Job: to be the firm side of a phone clamp. The phone's right edge is pressed against this jaw, and its lower half rests on it.

All positions are from the screw line on the carriage's flat top, x away from the phone, y to the rear.
- Carriage: M3 threads at y -20 and 34, dowels 3 mm at y -37 and 43. It ends at x 4, against an upright plate.
- Phone: edge at x -5, underside 5.8 mm up, from y -24.5 to 52. It should rest on at least 6 mm for most of that length.
- A separate front stop, 8 mm high, fills x -42 to -8 from y -50 to -24.5.
- Between jaw and phone go rubber pads 3.2 mm high, 1 mm thick when squeezed.
- The phone's upper half shuts to 11 mm above the carriage.
- Force: up to 940 N away from the phone.
- 60 a year, used indoors.

The front stop takes the room where a straight ledge would run, so the ledge is stepped.

Behind y -20 it is 9 mm wide and seats the phone 8 mm deep. In front of that it narrows to 3 mm and passes the stop with 1 mm to spare. The inner corner has a 3.5 mm radius, which an end mill leaves anyway.

The wall can be only 8 mm thick: its back is flush with the carriage's end at x 4, and its face at x -4 leaves the pad its 1 mm. It is 9 mm high, 2 mm under the upper half, with 3.2 mm above the ledge for the pads.

The sunk M3 heads leave 1 mm of wall on each side. Under 940 N, 7.4 mm up, the wall tips about an edge 4 mm from the screws, which gives 870 N a screw or 173 MPa. Dowels take the shear.

Aluminium 6061-T6, milled, tumbled and anodised.

The part in build123d (millimetres):

```python
"""Fixed jaw."""

from build123d import *

UP = (0, 0, 1)
ON_FLOOR, HANGING = (Align.CENTER, Align.CENTER, Align.MIN), (Align.CENTER, Align.CENTER, Align.MAX)


def grid(xs, ys):
    return [(x, y) for x in xs for y in ys]


def level(points, z):
    return [(x, y, z) for x, y in points]


CLEARANCE = {3: 3.4, 4: 4.5, 5: 5.5, 6: 6.6, 8: 9}
COUNTERBORE = {3: 6, 4: 7.5, 5: 9.5, 6: 11, 8: 14}
AXIS_H = 110
PHONE_T = 5.1
PHONE_GAP = 0.1
PHONE_BACK = PHONE_GAP + PHONE_T
RISER_W = 100
BASE_T = 12
WALL_H = 49
TOP_T = 10
RISER_H = BASE_T + WALL_H + TOP_T
PLATE_CHAMFER = 0.8
BED_T = 8
BED_Z = RISER_H + BED_T
BLOCK_H = 13
CARRIAGE_T = 10
RECESS_H = 3
CARRIAGE_Z = BED_Z + BLOCK_H - RECESS_H
JAW_Z = CARRIAGE_Z + CARRIAGE_T
JAW_H, LEDGE_H, JAW_SINK = 9, AXIS_H - PHONE_BACK - JAW_Z, 5.5
FIXED_WALL = 8
FRONT_LEDGE = 3
FIXED_LEDGE, LEDGE_STEP_Y, LEDGE_STEP_R = 9, -20, 3.5  # behind the front stop the ledge is widened, to seat the phone 8 deep
JAW_SCREWS, JAW_DOWELS, JAW_DOWEL_D = grid([0], (-20, 34)), grid([0], (-37, 43)), 3


def facing(way, points):
    return [Location(Plane(origin=p, z_dir=way)) for p in points]


def on(way, points):
    return Locations(*facing(way, points))


def bore(d, depth):
    Cylinder(d / 2, depth, align=HANGING, mode=Mode.SUBTRACT)


def counterbored(m, sink, depth):
    bore(CLEARANCE[m], depth)
    bore(COUNTERBORE[m], sink)


def rounded_outline(corners):
    with BuildSketch() as outline:
        Polygon(*[c[:2] for c in corners], align=None)
        for x, y, r in corners:
            if r:
                fillet(outline.vertices().sort_by_distance((x, y, 0))[0], r)
    return outline.sketch


def jaw_wall(wall):
    """The wall that grips the phone's edge."""
    with BuildPart() as part:
        Box(wall, RISER_W, JAW_H, align=ON_FLOOR)
        chamfer(part.edges().filter_by(Axis.X).group_by(Axis.Z)[-1], PLATE_CHAMFER)
        with on(UP, level(JAW_SCREWS, JAW_H)):
            counterbored(3, JAW_SINK, JAW_H)
        with on(UP, level(JAW_DOWELS, JAW_H)):
            bore(JAW_DOWEL_D, JAW_H)
    return part.part


def fixed_ledge_outline(back=-FIXED_WALL / 2):
    """Corners (x, y, radius); the ledge steps back beside the front stop."""
    wide, narrow, end = -FIXED_WALL / 2 - FIXED_LEDGE, -FIXED_WALL / 2 - FRONT_LEDGE, RISER_W / 2
    return [(back, -end, 0), (back, end, 0), (wide, end, 0), (wide, LEDGE_STEP_Y, 0), (narrow, LEDGE_STEP_Y, LEDGE_STEP_R), (narrow, -end, 0)]


with BuildPart() as part:
    add(jaw_wall(FIXED_WALL))
    extrude(rounded_outline(fixed_ledge_outline()), amount=LEDGE_H, dir=UP)

result = part.part
```
